Something has to press the graphite packing round a valve's sliding stem, and be tightened again as the packing settles. That is this part's job. Take heights from the top of the new packing.

The stem is 18 mm across and must not be scratched. The packing box has a 28 mm bore, and its rim is at 7 mm. Two M8 swing bolts stand 31 mm either side of the stem and end at 41.5 mm; a spring washer and nut, 8.8 mm together, go on each. Each bolt pulls 4.4 kN. Allow at least 8 mm of follow-up before anything touches the rim.

To renew the packing, the part is lifted up the stem. At first assembly it enters from the side, between yoke arms 56 mm apart. It stands in the open, unpainted, and may be wetted by hot leaks. Yearly need: 2,000.

The two bolts bend this part like a beam over its sleeve, so the flange sets the strength. It is 10 mm thick and about 29.5 mm wide where the sleeve begins. There 4.4 kN at a 17 mm lever gives 75 N·m over 492 mm³, about 150 MPa. Type 304 yields at 205 and needs no paint.

The flange tapers from 36 mm at the middle to rounded ears of 9.5 mm radius, so it passes between the yoke arms. That outline is lost-wax cast; the sleeve is then turned and bored, and the ears drilled 9 mm.

The sleeve is 27.8 mm across in the 28 mm box, while its 19 mm bore clears the stem by 0.5 mm all round. The box therefore centres it, and the stem is not touched while the gland sits square. But only 7 mm of sleeve is in the box at first, and 0.2 mm of play over that depth lets the gland tip until the top of its bore, 25 mm up, has moved 0.6 mm or more and rubs the stem. So the two nuts are drawn down by turns, a flat at a time, keeping the gap round the stem even. At 16.5 mm long it leaves 9.5 mm of follow-up above the rim.

CAD program (build123d, mm):

```python
"""Gland."""

import math
from build123d import *

EDGE = 0.5  # chamfer of turned edges
PIN_Y = 31
GLAND_D, GLAND_T, GLAND_EAR_R, GLAND_BORE, GLAND_MOUTH, GLAND_HOLE = 36, 10, 9.5, 19, 22, 9
SLEEVE_D, SLEEVE_L = 27.8, 16.5
GLAND_H = SLEEVE_L + GLAND_T
DOWN = (Align.CENTER, Align.CENTER, Align.MAX)


def outline(*corners):
    """A face through corners (u, v) or (u, v, fillet radius)."""
    with BuildSketch() as sketch:
        Polygon(*[c[:2] for c in corners], align=None)
        for u, v, radius in (c for c in corners if len(c) == 3):
            fillet(sketch.vertices().sort_by_distance((u, v, 0))[0], radius)
    return sketch.sketch


def gland_casting(stock=0.0):
    """Sleeve and two-eared flange before boring."""
    lean = math.asin((GLAND_D / 2 - GLAND_EAR_R) / PIN_Y)
    waist, tip = GLAND_D / 2 / math.cos(lean), GLAND_D / 2 / math.sin(lean)
    with BuildPart() as gland:
        with BuildSketch(Plane.XY.offset(SLEEVE_L)):
            add(outline((waist, 0, GLAND_D / 2), (0, tip, GLAND_EAR_R), (-waist, 0, GLAND_D / 2), (0, -tip, GLAND_EAR_R)))
        extrude(amount=GLAND_T)
        fillet(gland.faces().filter_by(Axis.Z).edges(), 1)
        with Locations((0, 0, SLEEVE_L)):
            Cylinder(SLEEVE_D / 2 + stock, SLEEVE_L + stock, align=DOWN)
    return gland.part


with BuildPart() as gland:
    add(gland_casting())
    chamfer(gland.edges().group_by(Axis.Z)[0], EDGE)
    with Locations((0, 0, GLAND_H)):
        CounterSinkHole(GLAND_BORE / 2, GLAND_MOUTH / 2, counter_sink_angle=90)
        with PolarLocations(PIN_Y, 2, 90):
            Hole(GLAND_HOLE / 2)

result = gland.part
```
